Each leg of a walking toy swings on a rocker inside the body. One design should serve both sides, so 600,000 a year.

Take the hip axis as origin and measure outward from the toy's mid-plane:
- gearbox wall to 10 mm, with a plastic stub 6.9 mm across on the hip axis, to 16
- eccentric disc, 15.6 mm across, from 10.2 to 12.5. Its centre circles with 4.5 mm radius round a crank 32.1 mm from the hip, and must swing the rocker.
- ribs of the body from 14.4 out, beside the hip
- flat pads at 18, which keep the rocker in, and behind them a 9.9 mm hole in the body
- the leg's boss, 12.6 mm across, from 21.4 to 28.5. The leg goes on from outside, must not turn on the rocker, and holds against a 90 N pull.

When the drive's clutch slips in mid-swing, the eccentric pushes with 20 N, more near the ends. Greased inside.

The worst mid-swing load is 20 N x 36.6 mm = 0.73 N m at the hip, through a piece with little depth. Glass-filled nylon, PA6-GF30, gives the stiffness, and moulding makes fork, bearing and leg joint in one.

The fork is 15.8 mm wide for the 15.6 mm disc and long enough for its whole path. Prongs of 2.6 mm are tied by a 1.1 mm web on the outer side, which stays 0.2 mm off the disc. The arm is 11.2 x 3.4 mm. Beside the hub it sees 20 x 30 / 71 = 8.5 MPa.

A 13 mm hub turns on the stub and ends at 17.7 mm, 0.3 short of the pads. A 9.6 mm journal passes through the body's hole.

The leg sits on a tapered cross, 9.2 mm across with arms 3.2 mm wide, which presses home without play. A pilot hole in its end takes a 2.2 x 9.5 mm screw from outside. The shape is symmetrical, so it fits left and right.

The part in FreeCAD (millimetres):

```python
"""Hip rocker."""

import math
import FreeCAD as App
import Part
from FreeCAD import Vector

PLAY = 0.2  # running fits
LEAD = 0.4  # lead-in chamfers
HIP = (-10, 80)
PILOT = 1.8
LONG = 9.5
CRANK = (22, 77.5)
ECCENTRIC_R = 7.8
ECCENTRIC_THROW = 4.5
ROCKER_Y, ROCKER_WEB, ROCKER_HUB, ROCKER_PRONG, ROCKER_SHOULDER = (10.4, 13.8), 12.7, 13, 2.6, 17.7
FORK, FORK_R = (math.dist(HIP, CRANK) - ECCENTRIC_THROW - 0.3, math.dist(HIP, CRANK) + ECCENTRIC_THROW + 1.5), ECCENTRIC_R + PLAY / 2
HIP_STUB = 7
HIP_STUB_END = 16
HIP_JOURNAL = 9.6
HIP_SEAT = (21.4, 27.2)
HIP_CAP = 28.5
SPLINE_ARM = 3.2
SPLINE_CORE = 5.6

Y_AXIS = Vector(0, 1, 0)


def at(place, y=0):
    return Vector(place[0], y, place[1])


def cross(place, root, tip, d, draft):
    """A round boss, peg or core pin along y, d across at its tip."""
    high = abs(tip - root)
    grow = high * math.tan(math.radians(draft))
    return Part.makeCone(d / 2 + grow, d / 2, high, at(place, root), Vector(0, math.copysign(1, tip - root), 0))


def spline(root, tip):
    """The tapered spigot that carries a leg, along y: a cross on a round core."""
    half = SPLINE_ARM / 2
    grow = (tip - root) * math.tan(math.radians(0.5))
    section = Part.makePolygon([
        Vector(-6, root, -half - grow),
        Vector(-6, root, half + grow),
        Vector(-6, tip, half),
        Vector(-6, tip, -half),
        Vector(-6, root, -half - grow),
    ])
    arm = Part.Face(section).extrude(Vector(12, 0, 0))
    arms = [arm, arm.rotated(Vector(), Y_AXIS, 90)]
    core = cross((0, 0), root, tip, SPLINE_CORE, 0.5)
    # the seam of the round envelope lies between the arms
    envelope = cross((0, 0), root, tip, HIP_JOURNAL - 0.4, 0.5).rotated(Vector(), Y_AXIS, 45)
    return envelope.common(core.multiFuse(arms).removeSplitter())


near, far = FORK
y = ROCKER_Y[0]
outer = FORK_R + ROCKER_PRONG
neck = near - math.sqrt(outer**2 - 5.6**2)
bend = outer * math.sqrt(0.5)

low_arc = Part.Arc(at((neck, -5.6), y), at((near - bend, -bend), y), at((near, -outer), y)).toShape()
prongs = Part.makePolygon([
    at((near, -outer), y),
    at((far - 1.4, -outer), y),
    at((far, -outer + 1.4), y),
    at((far, outer - 1.4), y),
    at((far - 1.4, outer), y),
    at((near, outer), y),
])
high_arc = Part.Arc(at((near, outer), y), at((near - bend, bend), y), at((neck, 5.6), y)).toShape()
shank = Part.makePolygon([at((neck, 5.6), y), at((0, 5.6), y), at((0, -5.6), y), at((neck, -5.6), y)])
fork = Part.Wire([low_arc] + prongs.Edges + [high_arc] + shank.Edges)
rocker = Part.Face(fork).extrude(Vector(0, ROCKER_Y[1] - ROCKER_Y[0], 0))

# the fork round the eccentric; a web ties its prongs
round_end = Part.Arc(at((near, -FORK_R), y), at((near - FORK_R, 0), y), at((near, FORK_R), y)).toShape()
sides = Part.makePolygon([
    at((near, FORK_R), y),
    at((far + 1, FORK_R), y),
    at((far + 1, -FORK_R), y),
    at((near, -FORK_R), y),
])
slot = Part.Face(Part.Wire([round_end] + sides.Edges)).extrude(Vector(0, ROCKER_WEB - ROCKER_Y[0], 0))
rocker = rocker.cut(slot)
rocker = rocker.cut(Part.makeBox(2, ROCKER_Y[1] - ROCKER_Y[0], 2 * FORK_R, at((far - 1, -FORK_R), y)))

rocker = rocker.multiFuse([
    cross((0, 0), ROCKER_Y[0], ROCKER_SHOULDER, ROCKER_HUB, 0.5),
    cross((0, 0), ROCKER_SHOULDER, HIP_SEAT[0] - 0.1, HIP_JOURNAL, 0.5),
    spline(HIP_SEAT[0] - 0.1, HIP_SEAT[1]),
]).removeSplitter()
tip_edges = [e for e in rocker.Edges if e.CenterOfMass.y > HIP_SEAT[1] - 0.001]
rocker = rocker.makeChamfer(LEAD, tip_edges)

rocker = rocker.cut(cross((0, 0), 10, HIP_STUB_END + 0.15, HIP_STUB + 0.05, 0.5))
rocker = rocker.cut(cross((0, 0), HIP_SEAT[1] + 1, HIP_CAP - LONG - 1, PILOT - 0.05, 0.5))

result = rocker
Part.show(result)
```
